End fitting of a removable outer wing, where it meets a drone's centre wing at 2.5° of dihedral. Datum in mm: panel's leading edge at the root; x aft, y outboard, z up from the chord plane.
- Mating face: the centre wing ends 4 inboard of y 0 at z 10, tilted 2.5°.
- Panel: chord 320, skins 0.9 thick, starting at y 0; the first rib is at y 150.
- Joining tube, 25 diameter, at x 100, z 10, along y in the panel and bent 2.5° at y 0, on a radius of 150, to enter the centre wing squarely, with a cross pin 3 x 35 lying fore and aft at y 5. It presses with up to 300 N at 3 g.
- Panel spar, 18 diameter, at x 68, z 7.5, starting at y 0.
- Rear pin, 12 diameter, x 212, z 9, square to the mating face, reaching 35 outboard; 100 N.
- Connector, 14 x 10, at x 159, z 3, facing the centre wing.
- All of these are bonded in. 60 a year, light.

One piece has to fill a wedge, follow the wing section and hold four things at two slightly different angles. Printed in PA12 powder it needs no tool and no separate brackets.

A flange with the full outline fills the gap, just under 4 mm at spar height and tapering with the dihedral. A stub goes 10 mm inside the skins for the bond.

The joining tube gets a bore of 25.4 for glue and for its bend, which shifts it by 0.17 at the mating face, within the 0.2 all round. Seated over about 14 mm, 300 N is under 1 MPa. Its cross pin drops into a slot that is open toward the centre wing, so the tube can go in only so far and cannot turn. The rear pin needs a longer hold, so a 16 mm boss runs on to 37 mm deep.

Between these seats the cap is cut through in four places, leaving edges of 1.4 mm, which saves mass.

The model, in FreeCAD:

```python
"""Right root cap."""

import math
import FreeCAD as App
import Part
from FreeCAD import Vector

BOND = 0.1
SLIP = 0.2  # play of tabs and of tubes in bonded seats
DECK_Z = 424
WING_X, WING_Z, INCIDENCE, DIHEDRAL = 650, 462, 3, 2.5
ROOT_CHORD, TIP_CHORD, HALF_SPAN = 320, 215, 1600
CREST, CREST_AT = 0.094, 0.33  # upper surface, in chords
FLAT_FROM, FLAT_SLOPE = 0.2, 2  # the flat underside begins here and closes at this angle
SKIN, EDGE = 0.9, 1.3  # wall, half the trailing edge
CENTRE_HALF = 750
PANEL_Y = 754
MAIN_SPAR, REAR_SPAR, PANEL_SPAR = (100, 10, 28, 1.3), (212, 9, 14, 0.8), (68, 7.5, 18, 1)  # x, z, diameter, wall
JOINER_D = 25
JOINER_PIN_S, JOINER_PIN_L = 5, 35  # a cross pin stops and clocks the joiner in the root cap
PIN_D = 12
PIN_OUT = 35
RIB_END = 296
RIB_WEB = 3.5
MILL_R = 3.5
POST_H = 20
RISER_X = (783, 808, 833)
JOINT_PLUG = (14, 10)
STUB = 10
DOWEL_HOLE = 3.1

X, Y, Z = Vector(1, 0, 0), Vector(0, 1, 0), Vector(0, 0, 1)


def tan(degrees):
    return math.tan(math.radians(degrees))


def pos(x, y, z):
    return App.Placement(Vector(x, y, z), App.Rotation())


def rot(axis, degrees):
    return App.Placement(Vector(0, 0, 0), App.Rotation(axis, degrees))


ALONG_Y = rot(X, -90)


def peg(d, start, end, place):
    """A cylinder along the z of a place."""
    return Part.makeCylinder(d / 2, end - start, Vector(0, 0, start)).transformed(place.toMatrix())


def block(xs, ys, zs):
    """A box between two x, two y and two z."""
    return Part.makeBox(xs[1] - xs[0], ys[1] - ys[0], zs[1] - zs[0], Vector(xs[0], ys[0], zs[0]))


def about(size, middle=0):
    return middle - size / 2, middle + size / 2


def rounded(solid, axis, r):
    """The solid with its edges along an axis rounded by r."""
    edges = [e for e in solid.Edges if abs(e.tangentAt(e.FirstParameter).dot(axis)) > 0.999]
    return solid.makeFillet(r, edges)


def root_of(rising, low, high):
    for _ in range(24):
        middle = (low + high) / 2
        low, high = (middle, high) if rising(middle) < 0 else (low, middle)
    return low


# The panel: x aft, y along the span, z across its thickness; its leading edge at x = 0
PANEL_L = HALF_SPAN - PANEL_Y


def chord_at(s):
    return ROOT_CHORD + (TIP_CHORD - ROOT_CHORD) * s / PANEL_L


def flat(s, x):
    """How far the flat flank lies from the chord plane."""
    return EDGE + (chord_at(s) - x) * tan(FLAT_SLOPE)


def curves(s, side, depth=0):
    """Control points of the upper (1) or lower (-1) surface, depth under the skin, from the nose aft."""
    chord = chord_at(s)
    if side > 0:
        top, crest = CREST * chord - depth, CREST_AT * chord
        return [[(depth, 0), (depth, 0.04 * chord - 0.7 * depth), (0.13 * chord + 0.3 * depth, top), (crest, top)],
                [(crest, top), (0.56 * chord, top), (0.8 * chord, 0.05 * chord - 1.03 * depth), (chord - depth, EDGE - 0.8 * depth)]]

    def on_flat(x):
        return x, depth - flat(s, x)

    lead, start = on_flat(0.3 * FLAT_FROM * chord + 0.3 * depth), on_flat(FLAT_FROM * chord)
    end = on_flat(chord - depth)
    return [[(depth, 0), (depth, 0.75 * lead[1]), lead, start], [start, end]]


def height(s, x, side, depth=0):
    def along(points, t):
        if len(points) == 1:
            return points[0]
        return along([(a[0] + (b[0] - a[0]) * t, a[1] + (b[1] - a[1]) * t) for a, b in zip(points, points[1:])], t)

    curve = next(c for c in curves(s, side, depth) if c[-1][0] >= x)
    return along(curve, root_of(lambda t: along(curve, t)[0] - x, 0, 1))[1]


def section(s, y, depth=0):
    """The closed outline of the panel at s, drawn at y."""
    upper, lower = curves(s, 1, depth), curves(s, -1, depth)
    edges = []
    for points in upper + [[upper[-1][-1], lower[-1][-1]]] + lower[::-1]:
        poles = [Vector(x, y, z) for x, z in points]
        if len(poles) == 2:
            edges.append(Part.LineSegment(*poles).toShape())
        else:
            curve = Part.BezierCurve()
            curve.setPoles(poles)
            edges.append(curve.toShape())
    return Part.Wire(edges)


def body(start, end, depth=0):
    return Part.makeLoft([section(s, s, depth) for s in (start, end)], True, True)


def pocket(s, xs, start, end, web=RIB_WEB):
    """A hollow along the span, from one x to another."""
    corners = [(x, height(s, x, side, SKIN + BOND) - side * web) for x, side in ((xs[0], -1), (xs[1], -1), (xs[1], 1), (xs[0], 1))]
    r = min(MILL_R, 0.45 * (corners[3][1] - corners[0][1]), 0.45 * (corners[2][1] - corners[1][1]))
    outline = Part.makePolygon([Vector(x, start, z) for x, z in corners + corners[:1]])
    return rounded(Part.Face(outline).extrude(Vector(0, end - start, 0)), Y, r)


WING = pos(WING_X, 0, WING_Z) * rot(Y, INCIDENCE)
KINK = pos(0, PANEL_Y, MAIN_SPAR[1]) * rot(X, DIHEDRAL) * pos(0, 0, -MAIN_SPAR[1])
POST_TOP = DECK_Z + POST_H


def wing_x(x, z=POST_TOP):
    return WING.inverse().multVec(Vector(x, 0, z)).x


REAR_PIN = KINK.inverse() * pos(REAR_SPAR[0], PANEL_Y, REAR_SPAR[1]) * ALONG_Y


def along_span(spar):
    return pos(spar[0], 0, spar[1]) * ALONG_Y


def on_flank(x, y, above=0):
    """A place on the centre wing's flat underside."""
    return pos(x, y, above - flat(0, x)) * rot(Y, -FLAT_SLOPE)


def joint_seat(place, ys):
    """For half of a transport joint's connector, along y."""
    seat = rounded(block(about(JOINT_PLUG[0] + SLIP), about(JOINT_PLUG[1] + SLIP), ys), Z, 2)
    return seat.transformed((place * ALONG_Y).toMatrix())


PLUG_X = wing_x(RISER_X[1])
PANEL_JOINT = KINK.inverse() * on_flank(PLUG_X, CENTRE_HALF, SKIN + RIB_WEB + 2 * BOND + JOINT_PLUG[1] / 2)  # where the connector meets its other half in the centre wing


def make_right_root_cap():
    """The wedge between the centre wing and the panel; it holds joiner, spar, rear pin and the aileron's plug."""
    cap = body(-BOND - 1, STUB, SKIN + BOND)
    cap = cap.cut(block((RIB_END, ROOT_CHORD + 9), (-9, 20), (-20, 20)))
    cap = cap.fuse(Part.Face(section(0, -BOND)).extrude(Vector(0, -10, 0)))
    outboard = block((-10, ROOT_CHORD + 10), (0, 60), (-50, 50))
    cap = cap.common(outboard.transformed((KINK.inverse() * pos(0, CENTRE_HALF + BOND, 0)).toMatrix()))
    cap = cap.fuse(peg(PIN_D + 4, 2, PIN_OUT + 2, REAR_PIN)).removeSplitter()
    for xs in [(10, 55), (120, 146), (172, 198), (224, 275)]:
        cap = cap.cut(pocket(STUB, xs, -12, STUB + 1, 1.4))
    cap = cap.cut(joint_seat(PANEL_JOINT, (-1, 20)))
    cap = cap.cut(block(about(JOINER_PIN_L + 1, MAIN_SPAR[0]), (-12, JOINER_PIN_S + DOWEL_HOLE / 2), about(DOWEL_HOLE + BOND, MAIN_SPAR[1])))
    cap = cap.cut(peg(JOINER_D + 2 * SLIP, -12, 20, along_span(MAIN_SPAR)))
    cap = cap.cut(peg(PANEL_SPAR[2] + SLIP, 0, 20, along_span(PANEL_SPAR)))
    cap = cap.cut(peg(PIN_D + SLIP, -12, PIN_OUT, REAR_PIN))
    return cap


result = make_right_root_cap()
Part.show(result)
```
